Two hand screws lock the swivel of a bench vise. Each passes down through a 1.6 mm washer of 10.5 mm bore and an 11 mm hole in a 9 mm foot plate, crosses a 1 mm gap, and draws up a 12 mm thick ring tapped M10; the bench is 18 mm below the ring's top. A 5 mm bar, 50 mm long, slides crosswise through the screw's upper end and is turned by hand with 5.7 Nm. The vise's body stands 12.8 mm from the screw's axis. The washer should stay centred. Filings and damp are usual, and 10,000 screws are needed a year.

By hand the screw sees little: 5.7 Nm on an M10 thread gives about 5,700 / (0.2 x 10) = 2,850 N, or 49 MPa. Strength does not decide the material, so it is free-cutting 11SMnPb30, turned from bar, cross drilled in a jig and zinc plated.

Below the head the screw is 25 mm long. Washer, plate and gap take 11.6 mm, so the thread passes through all 12 mm of the ring and ends 1.4 mm below it, well above the bench.

The first 8 mm is left plain at 10 mm diameter. It centres the washer, and it ends 3.6 mm above the ring, so the thread never runs out before the clamp is tight.

The head is a plain cylinder, 13.5 mm in diameter and 22 mm high, which leaves 6 mm to the body. Its 5.2 mm cross hole, 16 mm up, lets the bar slide freely.

CAD program (FreeCAD, mm):

```python
"""Lock screw."""

import FreeCAD as App
import Part
from FreeCAD import Vector

LOCK_D = 10
LOCK_L = 25
LOCK_HEAD_D = 13.5
LOCK_HEAD_H = 22
BAR_HOLE = 5.2
BAR_Z = 16

head = Part.makeCylinder(LOCK_HEAD_D / 2, LOCK_HEAD_H)
top_edges = [e for e in head.Edges if e.CenterOfMass.z > LOCK_HEAD_H - 0.01]
head = head.makeChamfer(0.5, top_edges)

shank = Part.makeCylinder(LOCK_D / 2, LOCK_L, Vector(0, 0, -LOCK_L))
tip_edges = [e for e in shank.Edges if e.CenterOfMass.z < -LOCK_L + 0.01]
shank = shank.makeChamfer(1, tip_edges)

bar_hole = [
    Part.makeCylinder(BAR_HOLE / 2, LOCK_HEAD_D, Vector(0, 0, BAR_Z), Vector(side, 0, 0))
    for side in (1, -1)
]

result = head.fuse(shank).cut(bar_hole)
Part.show(result)
```
